- **Job:** a 24 kV insulated busbar enters a connector through its earthed neck. Where the bar's screen stops, this part earths the screen to the neck and spreads the electric field.
- **Datum:** the neck's outer face; heights run inward along the bar.
- **Bar:** 32 mm conductor, 48 mm over insulation, 49 mm over screen. The screen ends at 20 mm.
- **Neck:** conductive rubber up to 28 mm. Its bore is 68 mm at the datum and narrows by 6 mm over 195 mm.
- **Sleeve:** insulating EPDM, injected round this part and bonded to it without voids. Its bore is 46.2 mm; its outside is moulded 2.3 mm over the neck's bore. Both surfaces must run on without a step.
- **Live parts:** the next begins at 130 mm; keep 65 mm of insulation before it.
- **Duty:** 13.9 kV to earth continuously, 125 kV impulse; earth path below 5000 Ω.
- **Fitting:** greased, pushed over the bar's end by hand, datum end first.
- **Volume:** 12,000 a year.

The part must conduct, stretch over the bar and bond to an EPDM sleeve, so I injection-mould it in carbon-filled EPDM.

- **Cuff:** 18 mm long and 70.2 mm across just above its rounded foot, it presses on the conductive neck. At 100 Ω·cm, the 16 mm that touch have 100/(2π × 1.6) × ln(35.1/23.1) = 4 Ω from bore to neck.
- **Bore:** 46.2 mm, flush with the sleeve's, as a step would trap air. It stays straight to 28 mm, 8 mm past the screen's end. A 2 mm radius opens its mouth to 50.2 mm, which starts it over the bar.
- **Flare:** from 28 to 50 mm the inside slopes away from the bar, at 8° and then 17°. The insulation under it grows from 8 to over 12 mm, so the mean field falls from 13.9/8 = 1.7 to below 1.2 kV/mm. The 3 mm lip has both edges rounded at 1.5 mm, because a sharp edge would concentrate the field.
- **Outside:** the flare is 62 mm across, which leaves over 3 mm for the sleeve to flow round it.
- **Mould:** it parts at the foot's radii, so no flash lies on the flare.

The part in FreeCAD (millimetres):

```python
"""Stress cone."""

import FreeCAD as App
import Part
from FreeCAD import Vector
import math

GRIP = 1.8  # interference across the bar's insulation, in EPDM of 70 Shore A
LEAD_R, DRAFT = 2, 0.3  # lead-in radius, and how far a short moulded wall leans
EDGE_R = 1
BORE_D = 68
CHAMBER_D = 62
CHAMBER_Z = 195
BAR_INSULATION_D = 48
ADAPTER_BORE = BAR_INSULATION_D - GRIP
ADAPTER_GRIP = 3.5  # interference across the neck's bore, with cone and sleeve on the bar
CUFF_H, FLARE_Z, FLARE_TOP, FLARE_D, FLARE_T, FLARE_R = 18, 28, 50, 62, 3, 30


def half_section(*corners):
    """A face to revolve about z, through (radius, z) corners; a third number rounds that corner."""
    points = [Vector(corner[0], 0, corner[1]) for corner in corners]
    arcs = []  # start, middle and end of each corner
    for i, corner in enumerate(corners):
        p = points[i]
        if len(corner) == 2:
            arcs.append((p, p, p))
            continue
        radius = corner[2]
        back = (points[i - 1] - p).normalize()
        ahead = (points[(i + 1) % len(points)] - p).normalize()
        half_angle = back.getAngle(ahead) / 2
        length = radius / math.tan(half_angle)
        inward = (back + ahead).normalize()
        arcs.append((p + back * length,
                     p + inward * (radius / math.sin(half_angle) - radius),
                     p + ahead * length))

    edges = []
    for i, (start, middle, end) in enumerate(arcs):
        edges.append(Part.LineSegment(arcs[i - 1][2], start).toShape())
        if len(corners[i]) == 3:
            edges.append(Part.Arc(start, middle, end).toShape())
    return Part.Face(Part.Wire(edges))


def bore_r(z):
    """The radius of the neck's tapered bore at a height."""
    return (BORE_D + (CHAMBER_D - BORE_D) * z / CHAMBER_Z) / 2


def adapter_r(z):
    """The outer radius of cone and sleeve as moulded: stretched onto the bar, they swell to their grip in the neck's bore."""
    return math.sqrt((bore_r(z) + ADAPTER_GRIP / 2) ** 2 - (BAR_INSULATION_D**2 - ADAPTER_BORE**2) / 4)


bore, flare = ADAPTER_BORE / 2, FLARE_D / 2
profile = half_section((bore, 0, LEAD_R), (adapter_r(0), 0, LEAD_R), (adapter_r(CUFF_H), CUFF_H),
                       (flare + DRAFT, CUFF_H, EDGE_R), (flare, FLARE_TOP, FLARE_T / 2),
                       (flare - FLARE_T, FLARE_TOP, FLARE_T / 2),
                       (bore + FLARE_T / 2, (FLARE_Z + FLARE_TOP) / 2, FLARE_R), (bore, FLARE_Z))

result = profile.revolve(Vector(0, 0, 0), Vector(0, 0, 1), 360)
Part.show(result)
```
